A latch lever and a flat bar share a 6 mm pin inside a lid stay. We need the spring that keeps the latch pressed in, with about 3.5 N at its finger pad, 209 mm from the pin.

Datum: the pin's axis as x, with x 0 at the bar's middle, y along the bar and z toward the lid. The bar fills x -2 to 2 and the latch x 2.5 to 7.5. A channel wall stands at x -8.5, so the free space round the pin is on the bar's far side from the latch.

Anchor holes are 4 mm: in the latch at y 35, z 4, and in the bar at y 35, z -4. The bar also has a 6.4 mm clearance hole at y 34.5, z 4. The latch is to be pushed toward +z. It swings less than 2° in use.

The area is splashed with degreaser. 3,000 a year.

The moment wanted is 3.5 N x 209 mm = 0.73 N m, over almost no travel. A short torsion spring on the pin gives that, and stainless 301 wire stands the degreaser without a coating.

I use 2 mm wire with 1.5 turns at 10 mm mean diameter. The 8 mm bore is free on the 6 mm pin. The coil takes about 5 mm along it, inside the 6.5 mm between bar and channel wall. A pitch of 2.1 mm keeps the turns from rubbing.

Both legs run 35 mm along the bar and end in hooks bent toward it. The longer hook passes through the bar's clearance hole into the latch. The shorter one stops inside the bar.

Fitted, the spring is wound up by 20°. With about 70 mm of working wire that gives 0.74 N m, and the bending stress is 740 x 32 / (π x 2³) = 940 MPa before the curvature allowance, acceptable for hard-drawn spring wire.

The model shows the spring as fitted, with its legs parallel. It must be made with them 20° apart, which is 1.44 turns at 10.4 mm mean diameter; wound to the model's shape it would not press on the latch at all.

The model, in FreeCAD:

```python
"""Latch spring. A torsion spring on the guide pin, with one leg hooked in the latch and the other in the bar.

It is drawn as fitted, wound up by 20 degrees; free, its legs stand 20 degrees apart."""

import math

import FreeCAD as App
import Part
from FreeCAD import Vector

SPRING_WIRE, SPRING_R, SPRING_TURNS, SPRING_PITCH, SPRING_LEG, SPRING_BEND = 2, 5, 1.5, 2.1, 35, 4
SPRING_X = -3.4
SPRING_TIPS = (7, 1.8)

width = SPRING_TURNS * SPRING_PITCH

# Each leg runs from its tip, round the bend, to the coil
legs = []
for x, z, tip in zip((SPRING_X, SPRING_X - width), (SPRING_R, -SPRING_R), SPRING_TIPS):
    bend_start = Vector(x + SPRING_BEND, SPRING_LEG, z)
    bend_end = Vector(x, SPRING_LEG - SPRING_BEND, z)
    inset = SPRING_BEND * (1 - math.sqrt(0.5))
    bend_middle = Vector(x + inset, SPRING_LEG - inset, z)
    legs.append([
        Part.LineSegment(Vector(tip, SPRING_LEG, z), bend_start).toShape(),
        Part.Arc(bend_start, bend_middle, bend_end).toShape(),
        Part.LineSegment(bend_end, Vector(x, 0, z)).toShape(),
    ])

# The coil winds along -x, from the top of the first leg to the bottom of the second
coil = Part.makeHelix(SPRING_PITCH, width, SPRING_R, 0, True)
coil.Placement = App.Placement(Vector(SPRING_X, 0, 0), App.Rotation(Vector(0, 1, 0), -90))

wire = Part.Wire(legs[0] + coil.Edges + legs[1][::-1])
profile = Part.Wire(Part.makeCircle(SPRING_WIRE / 2, Vector(SPRING_TIPS[0], SPRING_LEG, SPRING_R), Vector(-1, 0, 0)))
spring = wire.makePipeShell([profile], True, False)

result = spring
Part.show(result)
```
